- Rear wall of a joint's motor housing. It carries the motor and its driver board, and spreads the motor's 20 W into passing air.
- Datum: the motor's axis; angles run counter-clockwise as seen from behind, and 90° is up.
- Housing: a 94 mm register with four pockets, 10 mm wide and 3 mm deep, their mouths rounded to 3.5 mm, reaching 56 mm radius from 28.1°. Each has an M3 thread at 51 mm radius. The plate lies flush, and nothing may stand out there.
- Motor, in front, on a 52 mm pad: four M4 screws on a 40 mm circle from 45°. They must centre the stator.
- A magnet holder 25 mm across turns through the middle.
- The motor's 5.8 mm lead sleeve passes at about 38 mm radius, at 90°.
- The motor thermistor's two 1 mm leads pass at 31.4 mm radius, at 280°.
- Driver board, behind: four M3 screws at 60 × 44.4 mm.
- Torque 2 N m. Six a year.

Heat and centring both ask for metal: a printed wall would insulate the motor and creep under its screws. I take 3 mm 6061-T6 sheet, laser-cut with stock on the rim. Rim and screw holes are then milled in one set-up, so the stator is centred on the rim.

The rim is 93.92 mm, 0.08 mm under its register. Four ears fill the housing's pockets and carry the torque. Their M3 screws are countersunk to lie flush. The motor's holes are 4.1 mm, close enough for the screws' shanks to locate it, and the board's M3 threads are cut straight into the sheet.

A 27 mm centre hole clears the turning holder by 1 mm. The lead gets a 12 × 9 mm slot. Four arc-shaped vents, 15 mm wide, open the rest to air, the lowest also lets the thermistor's leads through, and the spokes between them run to the ears and the board's screws.

CAD program (CadQuery, mm):

```python
"""Motor plate. Carries the stator, metal on metal, and the driver board, and spreads the motor's heat into passing air.

Z points to the rear, from the plate's front face on the motor's axis; Y is up."""

from math import cos, dist, hypot, radians, sin
import cadquery as cq

CLOSE = 0.08
BOLTS, BOLT_PHASE = 4, 45  # the motor and the ears take four screws each; the phase is the motor's
M3_CLEAR = 3.4
M4_FITTED = 4.1
M3_CSINK = 2.24 * 3  # ISO 10642
MOUNT_T = 3  # motor plate and motor pad
BASE_BOLT_R = 20
RIM_BORE = 94
SLOTS = 32
EAR_R, EAR_W, EAR_ROOT_R, EAR_PHASE = 51, 10, 3.5, 2.5 * 360 / SLOTS  # ears key the plate to the housing, each over a rib between two of the housing's 32 vent slots
HOLDER_HOLE_D = 27
LEAD_SLOT_R, LEAD_SLOT_LEN, LEAD_SLOT_W = 38, 12, 9  # the way of the motor's lead
WALL_VENT_R, WALL_VENT_W, WALL_VENTS = 36, 15, ((-4, 48), (60, 30), (176, 48), (256, 64))  # direction and arc; spokes run to the ears and the driver's screws
BOARD_HOLES = (60, 44.4)


def polar(r, angle):
    return r * cos(radians(angle)), r * sin(radians(angle))


def spots(r, count, phase=0.0):
    return [polar(r, phase + k * 360 / count) for k in range(count)]


def arc_pads(height, r, width, arcs, corner):
    """Arc-shaped pads with rounded corners; arcs lists the direction and the angle of each."""
    outer, inner = r + width / 2, r - width / 2
    pads = cq.Workplane("XY")
    for middle, arc in arcs:
        start, end = middle - arc / 2, middle + arc / 2
        pads = (
            pads.moveTo(*polar(outer, start))
            .threePointArc(polar(outer, middle), polar(outer, end))
            .lineTo(*polar(inner, end))
            .threePointArc(polar(inner, middle), polar(inner, start))
            .close()
        )
    return pads.extrude(height).edges("|Z").fillet(corner)


def plate_outline(height, play=0.0):
    """The motor plate's seat in the housing, with its ears; play is added on diameter, and is negative for the plate itself."""
    rim_r = (RIM_BORE + play) / 2

    def ear_root(edge):
        c = edge.Center()
        return abs(hypot(c.x, c.y) - rim_r) < 0.01 and min(
            dist((c.x, c.y), p) for p in spots(EAR_R, BOLTS, EAR_PHASE)
        ) < EAR_W

    return (
        cq.Workplane("XY")
        .circle(rim_r)
        .extrude(height)
        .polarArray(EAR_R - EAR_W / 2, EAR_PHASE, 360, BOLTS)
        .slot2D(2 * EAR_W + play, EAR_W + play)
        .extrude(height)
        .edges("|Z")
        .filter(ear_root)
        .fillet(EAR_ROOT_R - play / 2)
    )


plate = (
    plate_outline(MOUNT_T, -CLOSE)
    .cut(arc_pads(MOUNT_T, WALL_VENT_R, WALL_VENT_W, WALL_VENTS, 3))
    .faces(">Z")
    .workplane(origin=(0, 0, MOUNT_T))
    .hole(HOLDER_HOLE_D)
    .pushPoints([(0, LEAD_SLOT_R)])
    .slot2D(LEAD_SLOT_LEN, LEAD_SLOT_W, 90)
    .cutBlind(-MOUNT_T)
    .pushPoints(spots(BASE_BOLT_R, BOLTS, BOLT_PHASE))
    .hole(M4_FITTED)
    .rarray(*BOARD_HOLES, 2, 2)
    .hole(3)
    .pushPoints(spots(EAR_R, BOLTS, EAR_PHASE))
    .cskHole(M3_CLEAR, M3_CSINK, 90)
)

result = plate
```
